In a small universal joint, one long pin crosses the middle and two short ones stand square to it. This is the short one into which the tie screw goes.

From the joint's centre: the long pin has a flat at 3 mm, on which this pin seats. The cross's bore is 7.98 mm and ends at 10.9 mm. From 11 to 17 mm the pin runs in a plastic bush with an 8 mm bore. Stay inside a 20 mm radius. An M4 × 30 screw comes through from the opposite short pin and ends 12 mm from the centre on this side.

In a fault the bush loads the pin with 1.5 kN at 14 mm. It runs without grease and must be removable. 300 a year.

The bush runs dry, so the journal has to be hard, smooth and free of rust. I turn it from 420 stainless, harden it, temper it tough and grind it to 8 mm. That one diameter is both the press fit in the cross, 0.02 mm tight, and the running surface, so no neck or shoulder weakens it.

At 15 mm it reaches from the flat to an 18 mm radius, right through the bush. Both ends have 0.3 mm chamfers.

An M4 thread runs the whole length. The tie screw fills 9 mm of it and draws the pin onto the flat. For removal, a screw put in from outside pulls the pin out.

The fault load acts 3.1 mm from the cross. On the hollow section's 47 mm³ that is about 100 MPa.

CAD program (CadQuery, mm):

```python
"""Threaded cross pin. The journal that the tie screw goes into; its thread also pulls it out.

z = 0 is the end that seats on the long pin's flat, 3 mm from the joint's centre; z runs outward.
"""

import cadquery as cq

SMALL_LEAD_IN = 0.3
FORK_D = 36
CROSS_PIN_D = 8
CROSS_SEAT = 3
CROSS_PIN_L = FORK_D / 2 - CROSS_SEAT
CROSS_M = 4


def journal_blank(length):
    return (
        cq.Workplane("XY")
        .circle(CROSS_PIN_D / 2)
        .extrude(length)
        .faces("<Z or >Z")
        .edges()
        .chamfer(SMALL_LEAD_IN)
    )


hole = CROSS_M

result = journal_blank(CROSS_PIN_L).faces(">Z").workplane().hole(hole)
```
